- Upright pivot of a small caster under a cat toy. It turns with the fork and holds it in the chassis.
- Datum: underside of the fork's disc; up is positive, in mm.
- Fork: acetal, bore 1.97 from 0 to 3.5. The pin must not turn or pull through in it.
- Bearing in the chassis: greased, bore 2.1, from 3.5 to 13.5.
- Retainer on top: E-clip DIN 6799 1.5, 0.4 thick. The fork needs 0.4 of end float.
- Room below the disc: between two cheeks 3.4 apart. The wheel, 10 across, turns on an axis 5.5 below the disc and 4 behind the pivot.
- Load: 28 N up at the wheel.
- 200,000 a year.

The wheel's 28 N acts 4 mm off the pivot, so the pin bends with 112 N mm where it leaves the fork. At 2 mm diameter that is 112/0.785 = 143 MPa, which suits cold-heading steel C10C.

Heading from wire forms the head cheaply at this volume. The head is 3.2 mm across, so it passes between the cheeks, and 0.7 mm high, which keeps it off the tyre. It stops under the disc, and a knurl behind it keys the pin in the acetal.

The clip's groove is turned afterwards: 1.5 mm in diameter, from 13.85 to 14.3 mm. The clip then sits 0.4 mm above the bearing and never clamps the fork. The groove lies beyond the bearing, so the bending doesn't reach it. The shank is 15.5 mm long, with a chamfered tip.

The part in build123d (millimetres):

```python
"""Pivot pin. Its head stops under the fork's disc, and the knurl behind the head, 2.07 across and drawn smooth, keys it there."""

from build123d import *

AXLE_POINT = 0.3
DISC_Z = 10.5
PIVOT_D = 2
PIVOT_TOP = 24
PIVOT_HEAD, PIVOT_TIP, PIVOT_FLOAT = (3.2, 0.7), 1.2, 0.4  # the E-clip stands clear of the bearing, and never clamps the fork
CLIP_GROOVE_D = 1.5
CLIP_T = 0.4
CLIP_PLAY = 0.05
CLIP_Z = PIVOT_TOP + PIVOT_FLOAT
STANDING = (Align.CENTER, Align.CENTER, Align.MIN)
HANGING = (Align.CENTER, Align.CENTER, Align.MAX)
PIVOT_L = CLIP_Z + CLIP_T + PIVOT_TIP - DISC_Z

with BuildPart() as pin:
    Cylinder(PIVOT_D / 2, PIVOT_L, align=STANDING)
    chamfer(pin.edges().group_by(Axis.Z)[-1], AXLE_POINT)
    Cylinder(PIVOT_HEAD[0] / 2, PIVOT_HEAD[1], align=HANGING)
    fillet(pin.edges().group_by(Axis.Z)[0], 0.2)
    with BuildSketch(Plane.XY.offset(CLIP_Z - DISC_Z - CLIP_PLAY)):
        Circle(PIVOT_D)
        Circle(CLIP_GROOVE_D / 2, mode=Mode.SUBTRACT)
    extrude(amount=CLIP_T + CLIP_PLAY, mode=Mode.SUBTRACT)

result = pin.part
```
